The yoke joins the foot to the ankle's cross and takes the pull of the two rods that move the foot. Heights are from the floor; y is measured back from the ankle's pitch axis, which lies at height 72.

- Foot plate: top at height 16; four M5 screws from below at x ±17, y ±11.
- Cross: rocks 25 degrees each way on a 10 mm pin along y at height 54. It needs 40 mm between the yoke's faces, centred on y = 0.
- Rod ends: M8 studs seat at x ±35, y 45, height 72.
- Shin: 40 mm wide and 26 mm deep where it meets the ankle. It tips 50 degrees toward the toes and 45 toward the heel. This range and the cross's are each for that axis alone.

Peak pitch torque is 107 N m, which is 2.4 kN on the two studs together in the standing foot. The rods stay nearly parallel to the shin, so when it tips 50 degrees toward the toes their lever shrinks to 29 mm, and the same torque takes 3.7 kN. The pin must not creep. We build 600 a year.

With the studs level with the pitch axis, the rods keep their full 45 mm lever in the standing foot. The yoke therefore needs a tall heel as well as two cheeks for the pin.

I mill it in one piece from 7075, from both sides. The floor is 14 mm thick, which gives the M5 screws their full thread. The cheeks stop at height 65, 11 mm above the pin's axis, so the tipped shin passes over them while the foot is level. At the full 50 degrees it meets a front cheek's corner once the foot has rolled about 20, so the controller must limit the two together. The heel rises to 80.

Round bosses of 14 mm carry the stud seats out to x ±35. Below them the heel narrows to 30 mm, and a window lightens it. The wall behind the window is 7 × 30 mm: in the standing foot, even with all 2.4 kN on it, pull and bending together reach only about 65 MPa. With the shin tipped 50 degrees toward the toes, the rods also pull the heel forward. That puts about 3.8 kN on the wall and just over 100 MPa in it, about a fifth of what 7075-T6 yields at.

The pin is a press fit, and an M3 set screw from above locks it.

CAD program (CadQuery, mm):

```python
"""Ankle yoke."""

import cadquery as cq

HIP_Z = 782
THIGH, SHIN = 350, 360
ANKLE_OFFSET = 18  # pitch pin to roll pin
KNEE_Z = HIP_Z - THIGH
ANKLE_Z = KNEE_Z - SHIN
SOLE_T, PLATE_T = 6, 10

PRESS = 0.01
ANKLE_LENGTH = 58  # over the cap
ANKLE_PROUD = 6  # output face ahead of the housing
ANKLE_FACE = ANKLE_LENGTH / 2 - 6  # set back, so that the cranks lie inside the calf
ANKLE_CRANK_T = 6
ANKLE_PIN = 10
BALL_OFF = 7
STUD = 8
CRANK_BALL_X = ANKLE_FACE + ANKLE_PROUD + ANKLE_CRANK_T + BALL_OFF
HEEL_X, HEEL_Y = CRANK_BALL_X - BALL_OFF, 45  # the rods hang plumb, which leaves the swing of their ball ends to the foot's roll
SET_SCREW = 5  # the pins at the knee's lever and at the ankle are each locked by one
ROLL_Z, YOKE_GAP, DECK = ANKLE_Z - ANKLE_OFFSET, 40, SOLE_T + PLATE_T
YOKE_X, YOKE_Y, HEEL_WAIST, HEEL_BOSS = 25, (-30, HEEL_Y + 9), 15, 14  # the last two: the heel arm's half width under its ball studs, and their bosses
YOKE_SCREWS = [(17, -11), (-17, -11), (17, 11), (-17, 11)]
YOKE_SET_SCREW = (0, 26, ROLL_Z + ANKLE_PIN / 2 + SET_SCREW)


def make_ankle_yoke():
    front, back = YOKE_Y
    gap, top, corner = YOKE_GAP / 2, ROLL_Z + 11, 6.5

    # side profile: y, z and the radius of each corner
    profile = [
        (front, DECK, 0),
        (back, DECK, 0),
        (back, ANKLE_Z + 8, 8),
        (back - 18, ANKLE_Z + 8, 7),
        (back - 18, top, corner),
        (gap, top, 2),
        (gap, DECK + 14, corner),
        (-gap, DECK + 14, corner),
        (-gap, top, 2),
        (front, top, 4),
    ]
    yoke = cq.Workplane("YZ").polyline([(y, z) for y, z, r in profile]).close().extrude(YOKE_X, both=True)
    for y, z, r in profile:
        if r:
            yoke = yoke.edges(cq.selectors.NearestToPointSelector((0, y, z))).fillet(r)

    # bosses of the ball studs
    yoke = yoke.union(
        cq.Workplane("YZ", origin=(0, HEEL_Y, ANKLE_Z)).circle(HEEL_BOSS / 2).extrude(HEEL_X, both=True)
    )

    # window through the heel
    window = (
        cq.Workplane("XY")
        .box(2 * YOKE_X, back - 7 - 28, ROLL_Z - 10 - (DECK + 8), centered=(True, False, False))
        .edges("|X")
        .fillet(corner)
        .translate((0, 28, DECK + 8))
    )
    yoke = yoke.cut(window)

    # waist of the heel arm
    waist = (
        cq.Workplane("XY")
        .box(YOKE_X - HEEL_WAIST, back, ANKLE_Z - 12, centered=False)
        .edges("|X and <Y")
        .fillet(10)
        .translate((HEEL_WAIST, 25, 0))
    )
    yoke = yoke.cut(waist).cut(waist.mirror("YZ"))

    # roll pin
    yoke = yoke.cut(
        cq.Workplane("XZ", origin=(0, front, ROLL_Z)).circle(ANKLE_PIN / 2 - PRESS).extrude(-(back - front))
    )

    # ball studs
    stud = cq.Workplane("YZ", origin=(HEEL_X, HEEL_Y, ANKLE_Z)).circle(STUD / 2).extrude(-13)
    yoke = yoke.cut(stud).cut(stud.mirror("YZ"))

    # screws from the sole, and the pin's set screw
    yoke = yoke.cut(
        cq.Workplane("XY", origin=(0, 0, DECK)).pushPoints(YOKE_SCREWS).circle(5 / 2).extrude(14)
    )
    x, y, z = YOKE_SET_SCREW
    yoke = yoke.cut(cq.Workplane("XY", origin=(x, y, z + 6)).circle(3 / 2).extrude(-(SET_SCREW + 8)))
    return yoke


result = make_ankle_yoke()
```
